Upright blades in an air conditioner's outlet steer the air left or right. Twelve stand in a row, 47 mm apart, so we need 3.6 million a year.

The datum is the blade's pivot hole, on the upper face of the outlet's floor. The hole is 4 mm across and the floor 2.5 mm thick. A flat link, 2.2 mm thick, lies 0.2 mm above the floor and turns all twelve together; its 3.2 mm holes are centred 18 mm from the pivots, on the room side. Blades swing 35 degrees each way. The fan, 95 mm across, has its axis 42 mm inward along the floor and 84 mm above it. The outlet's roof is about 59 mm up.

Someone sets the blades by hand a few times a year. They must then stay put in air of up to 7 m/s, without rattling, and they are fitted without tools.

The blade has to snap in, turn stiffly and cost little, so it is one PP moulding that carries its own pivot.

The pivot is split by a 1.3 mm slit. Its halves measure 4.24 mm across in the 4 mm hole, so they press outward, and that friction holds the setting. A barb below the floor stands 0.47 mm a side over the hole; the slit lets each half give 0.65 mm. Flats on the halves let them pass the hole when squeezed shut.

A collar holds the 1.5 mm blade 2.6 mm off the floor, which leaves room for the link. A 3 mm pin below the blade enters the link's hole.

The blade is 46 mm long and reaches 40 mm up. Its inner top corner is cut off: left square, it would come within 2.4 mm of the fan. The mould parts through the blade's middle; the slit runs along the pull and the flats face it, so no slide is needed.

The model, in CadQuery:

```python
"""Vane."""

import cadquery as cq

WALL = 2.5
VANE_CRANK = 18
VANE_PIN = 4
CRANK_PIN = 3

blade = (
    cq.Workplane("YZ", origin=(-0.75, 0, 0))
    .polyline([(-28, 2.6), (18, 2.6), (18, 26), (4, 40), (-28, 40)])
    .close()
    .extrude(1.5)
    .edges("|X")
    .filter(lambda e: e.Center().z > 10)
    .fillet(6)
)

# split pivot: it springs against its hole, with a barb under the floor
r = VANE_PIN / 2 + 0.12
pivot = (
    cq.Workplane("XZ")
    .polyline([
        (0, 3.2), (3.2, 2.6), (3.2, 0), (r, 0), (r, -WALL - 0.1),
        (r + 0.35, -WALL - 0.3), (1.4, -WALL - 2.5), (0, -WALL - 2.5),
    ])
    .close()
    .revolve(360, (0, 0, 0), (0, 1, 0))
)
slot = cq.Workplane("XY", origin=(0, 0, 2)).rect(8, 1.3).extrude(-8)
# flats, so that the shut halves pass the hole
flats = cq.Workplane("XY").pushPoints([(-2.6, 0), (2.6, 0)]).rect(2.8, 8).extrude(-8)

crank_pin = cq.Workplane("XY", origin=(0, -VANE_CRANK, 0.3)).circle(CRANK_PIN / 2).extrude(4)

vane = blade.union(pivot).cut(slot).cut(flats).union(crank_pin)

result = vane
```
